A spraying drone has one pump and four nozzle arms. This block splits the flow. It hangs under the centre of a frame plate, whose underside is the datum.

- One G1/8 port faces down for the supply; its elbow needs 23 mm of height.
- Four G1/8 ports face the arms, at 45° to the machine's axes, with their centres 11 mm below the plate.
- Two M4 screws come down through the plate, 19 mm left and right of the centre.
- A battery lies 54 mm below the plate.
- Working pressure is 3.5 bar, with relief at 4.5. The flow is 3.1 l/min in all.
- It carries pesticide and liquid fertiliser.
- 300 a year.

Height decides this block: 54 mm less 23 for the elbow leaves 31. At 22 mm high it keeps about 9 mm free above the battery and puts the side ports at its mid-height.

Turned 45° to the machine, a 40 mm square gives each arm a flat face for its fitting. The two fixing screws then fall on a diagonal, near the corners, with 6.6 mm of wall between thread and port.

Two 5 mm ways cross in the middle and meet the port from below. Each arm gets 0.78 l/min at about 0.7 m/s, so little pressure is lost.

Acetal doesn't corrode in neutral fertiliser, and takes clean threads, but acids below about pH 4 attack it, and some liquid fertilisers are that acid. With those an acetal block misses the brief, so it must be milled from polypropylene instead, which stands dilute acids and is strong enough for the threads: at 4.5 bar a fitting is pushed out with only about 33 N. The polypropylene's resistance to each pesticide and each acid fertiliser still has to be checked. At 300 a year it is milled from plate and drilled in a jig, with no mould to pay for.

CAD program (build123d, mm):

```python
"""Manifold. One G1/8 port below, and one toward each arm.

z = 0 is the block's mid-height, 11 mm below the plate's underside; x and y point along the arms, at 45° to the machine's axes.
"""

import math
from build123d import *

ARM_ANGLES = (45, 135, 225, 315)
PITCH = {3: 0.5, 4: 0.7, 5: 0.8, 6: 1}
G18 = (9.73, 0.907)
MANIFOLD_TAP = 10.5
MANIFOLD = (40, 22)
MANIFOLD_ROUND = 3
MANIFOLD_SCREW = 19
MANIFOLD_WAY = 5
PORT_L = 8
UP, DOWN = (Align.CENTER, Align.CENTER, Align.MIN), (Align.CENTER, Align.CENTER, Align.MAX)
OUT = Rot(0, 90, 0)
AFT = Rot(-90, 0, 0)
CUT = Mode.SUBTRACT


def polar(radius, angle):
    return radius * math.cos(math.radians(angle)), radius * math.sin(math.radians(angle))


def half_section(points, plane=Plane.XZ):
    """The outline of a round piece, as (radius, height) points."""
    with BuildSketch(plane) as section:
        Polygon(*points, align=None)
    return section.sketch


def tapped_hole(d, depth):
    """A blind thread that goes down from z = 0, with three pitches of tap drill below it."""
    core, floor = (d - PITCH[d]) / 2, -depth - 3 * PITCH[d]
    with BuildPart() as hole:
        revolve(half_section([(0, 0), (d / 2, 0), (d / 2, -depth), (core, -depth), (core, floor), (0, floor)]), Axis.Z)
    return hole.part


MANIFOLD_TAPS = [(*polar(s * MANIFOLD_SCREW, -ARM_ANGLES[0]), MANIFOLD[1] / 2) for s in (-1, 1)]

size, height = MANIFOLD
with BuildPart() as block:
    with BuildSketch():
        RectangleRounded(size, size, MANIFOLD_ROUND)
    extrude(amount=height / 2, both=True)
    for turn in (OUT, AFT):
        with Locations(turn):
            Cylinder(MANIFOLD_WAY / 2, size, mode=CUT)
    with PolarLocations(size / 2, 4), Locations(OUT):
        Cylinder(G18[0] / 2, PORT_L, align=DOWN, mode=CUT)
        Cylinder(4.4, PORT_L + 3 * G18[1], align=DOWN, mode=CUT)
    with Locations((0, 0, -height / 2)):
        Cylinder(G18[0] / 2, PORT_L, align=UP, mode=CUT)
        Cylinder(4.4, height / 2 + 2, align=UP, mode=CUT)
    with Locations(*MANIFOLD_TAPS):
        add(tapped_hole(4, MANIFOLD_TAP), mode=CUT)

result = block.part
```
